- Housing for the controls of a cellar robot, standing upright on its cabinet's roof.
- Datum: the middle of the front face's lower edge.
- Operator panel: 246 x 254 mm, centre 76 mm left and 165.5 up. Its body behind the face is 216 x 232 and 45 deep. Four M4 screws at 116 mm either side and 90 mm above and below its centre.
- Three 22 mm buttons: 147 right, at 243.5, 166.5 and 90.5 up.
- Emergency stop, 22 mm with a 60 mm collar: 224 right, 91.5 up. It gets struck by hand.
- Base: a 12.7 mm plinth on the roof, with a rubber gasket under and over it. Four M6 bolts, 220 mm either side, 45 and 105 behind the face. Cables rise through a 40 mm grommet midway, 75 behind.
- Rear: a removable lid with a foam seal for the housing's rim laps the housing by 18 mm and needs M4 threads in its sides.
- Hosed with water. Ten a year.

At ten a year a bent box beats any moulded one. I cut a blank from 1.9 mm stainless 304 and fold four walls back from the face, with the corners welded shut. Front and edges are then one skin, and in the front water finds an opening only where a control seals it. The plinth's gasket seals the holes in the lower wall, and the lid's foam seals the rim. The lid's four threads bypass that foam, so their screws are set with threadlocker, afresh each time the lid comes off.

The face is 548 x 315 mm. That leaves 20 mm beside the stop's collar and keeps panel and buttons apart for gloved hands. The walls are 150 mm deep: the controls take 45 mm, and behind them remain bending room for cables and the lid's lap.

The panel's opening is 218 x 234 mm, 1 mm clear all round, with its screws in the frame beside it. Buttons and stop have 22.5 mm holes. The lower wall has four 6.6 mm holes and the 40 mm cable hole. Two 5.4 mm holes in each side wall take clinch nuts for the lid, since 1.9 mm sheet is too thin for M4 threads.

The model, in build123d:

```python
"""Console case. Its face on z = 0; y is down and z runs to the rear. The origin is the face's middle, 157.5 above its lower edge."""

import math
from build123d import *

X, Y, Z = Vector(1, 0, 0), Vector(0, 1, 0), Vector(0, 0, 1)
SIDES = (-1, 1)
HIGH = (Align.CENTER, Align.CENTER, Align.MAX)


def sin(degrees):
    return math.sin(math.radians(degrees))


def tan(degrees):
    return math.tan(math.radians(degrees))


def grid(us, vs):
    return [(u, v) for u in us for v in vs]


def at(point, way=Z, x=None):
    """A place whose z points along way."""
    return Plane(point, x_dir=x, z_dir=way).location


SKIN = 1.9
T3 = 3.04
T5 = 4.76
T6 = 6.35
BEND = {SKIN: 2.5, T3: 4, T5: 6, T6: 10}  # inside radii
CLEAR = {3: 3.4, 4: 4.5, 5: 5.5, 6: 6.6, 8: 9, 10: 11, 12: 13.5, 16: 17.5}
PANEL_HOLE = 22.5  # IEC 60947-5-1 buttons
CONSOLE = (548, 315)
CONSOLE_DEPTH = 150
PANEL_AT, PANEL, BUTTONS_AT, STOP_AT = (-76, 8), (246, 254), [(147, 86), (147, 9), (147, -67)], (224, -66)
PANEL_SCREWS, CONSOLE_BOLTS, LID_SCREWS = grid((-116, 116), (-90, 90)), grid((-220, 220), (45, 105)), (-100, 100)


def outline(*corners):
    """A face through corners (u, v), or (u, v, radius) where one is rounded."""
    points, runs = [Vector(c[0], c[1]) for c in corners], []
    for k, c in enumerate(corners):
        p, radius = points[k], c[2] if len(c) > 2 else 0
        back, ahead = (points[k - 1] - p).normalized(), (points[(k + 1) % len(points)] - p).normalized()
        half = back.get_angle(ahead) / 2
        runs.append((p + back * (radius / tan(half)), p + (back + ahead).normalized() * (radius / sin(half) - radius), p + ahead * (radius / tan(half))) if radius else (p,))
    edges = []
    for run, following in zip(runs, runs[1:] + runs[:1]):
        edges += [Edge.make_three_point_arc(*run)] if len(run) > 1 else []
        edges += [Edge.make_line(run[-1], following[0])] if (run[-1] - following[0]).length > 1e-6 else []
    face = Face(Wire(edges))
    return face if face.normal_at().Z > 0 else Face(Wire([e.reversed() for e in edges[::-1]]))


def span(u0, u1, v0, v1, radius=0):
    return outline((u0, v0, radius), (u1, v0, radius), (u1, v1, radius), (u0, v1, radius))


def folded(thick, *corners):
    """The section of a bent sheet: one face runs through corners, and the metal lies to its left."""
    points = [Vector(*c) for c in corners]
    ways = [(b - a).normalized() for a, b in zip(points, points[1:])]
    near, far = [], []
    for p, before, after in zip(points, ways[:1] + ways, ways + ways[-1:]):
        turn, q = before.cross(after).Z, p + Z.cross(before + after) * (thick / (1 + before.dot(after)))
        bent = abs(turn) > 1e-6
        near.append((p.X, p.Y, bent * (BEND[thick] + thick * (turn > 0))))
        far.append((q.X, q.Y, bent * (BEND[thick] + thick * (turn < 0))))
    return outline(*near, *far[::-1])


def drill(places, d, depth):
    """Holes in the piece at hand, down from places."""
    with Locations(*places):
        Cylinder(d / 2, depth, align=HIGH, mode=Mode.SUBTRACT)


def pan(width, height, depth, thick):
    """A tray on z = 0 with four flanges, whose corners are relieved to just past the bends; the welds that shut them are not drawn"""
    edge = BEND[thick] + thick + 0.5
    with BuildPart() as tray:
        for plane, a, b in ((Plane.XZ, width / 2, height / 2), (Plane.YZ, height / 2, width / 2)):
            extrude(plane * folded(thick, (-a, depth), (-a, 0), (a, 0), (a, depth)), amount=b - edge, both=True)
            for s in SIDES:
                extrude(plane * span(s * (a - thick), s * a, edge + 1, depth), amount=b - thick - 0.3, both=True)
    return tray.part


width, height = CONSOLE
with BuildPart() as p:
    add(pan(width, height, CONSOLE_DEPTH, SKIN))
    with BuildSketch():
        with Locations((PANEL_AT[0], -PANEL_AT[1])):
            RectangleRounded(PANEL[0] - 28, PANEL[1] - 20, 3)
        with Locations(*[(u, -v) for u, v in [*BUTTONS_AT, STOP_AT]]):
            Circle(PANEL_HOLE / 2)
        with Locations(*[(PANEL_AT[0] + u, -PANEL_AT[1] + v) for u, v in PANEL_SCREWS]):
            Circle(CLEAR[4] / 2)
    extrude(amount=SKIN, mode=Mode.SUBTRACT)
    drill([at((u, height / 2, v), Y) for u, v in CONSOLE_BOLTS], CLEAR[6], SKIN)
    drill([at((0, height / 2, CONSOLE_DEPTH / 2), Y)], 40, SKIN)
    drill([at((s * width / 2, v, CONSOLE_DEPTH - 10), X * s) for s in SIDES for v in LID_SCREWS], 5.4, SKIN)

result = p.part
```
